On each side of a robot's forearm tip, a bearing's inner ring must stand 9 mm off the aluminium face while a screw clamps the stack with about 10 kN. The shaft is 17 mm there, and the tip's bore is 20. The inner ring is about 22.7 mm across, and its seal and outer ring turn. The bearing's 35 mm housing bore begins 2.5 mm from the tip's face and turns round this part. With two in every arm, 800 are needed a year.

The two ends have different needs, so the sleeve is stepped. Toward the bearing it is 22.5 mm across, which stays on the inner ring. Carried through to the aluminium, that size would leave at most 84 mm² round the 20 mm bore, and 10 kN would press on it with about 120 MPa. A foot of 30 mm, 4 thick, brings this down to 29 MPa.

The foot enters the housing bore by 1.5 mm and keeps 2.5 mm of clearance all round. The bore is 17.2, a loose fit on the shaft. It is turned from C45 bar.

CAD program (CadQuery, mm):

```python
"""Wrist spacer."""

import cadquery as cq

LEAD_IN = 0.5  # chamfer of seats, spigots and shaft ends

TIP_HALF = 40
FORK_HALF = 63
WRIST_BEARING = (17, 35, 10)

WRIST_SHOULDER = FORK_HALF - 4 - WRIST_BEARING[2]

result = (
    cq.Workplane("XY")
    .circle(30 / 2)
    .extrude(4)
    .edges("%CIRCLE")
    .chamfer(LEAD_IN)
    .faces(">Z")
    .workplane()
    .circle(22.5 / 2)
    .extrude(WRIST_SHOULDER - TIP_HALF - 4)
    .faces(">Z")
    .edges()
    .chamfer(LEAD_IN)
    .faces(">Z")
    .workplane()
    .hole(WRIST_BEARING[0] + 0.2)
)
```
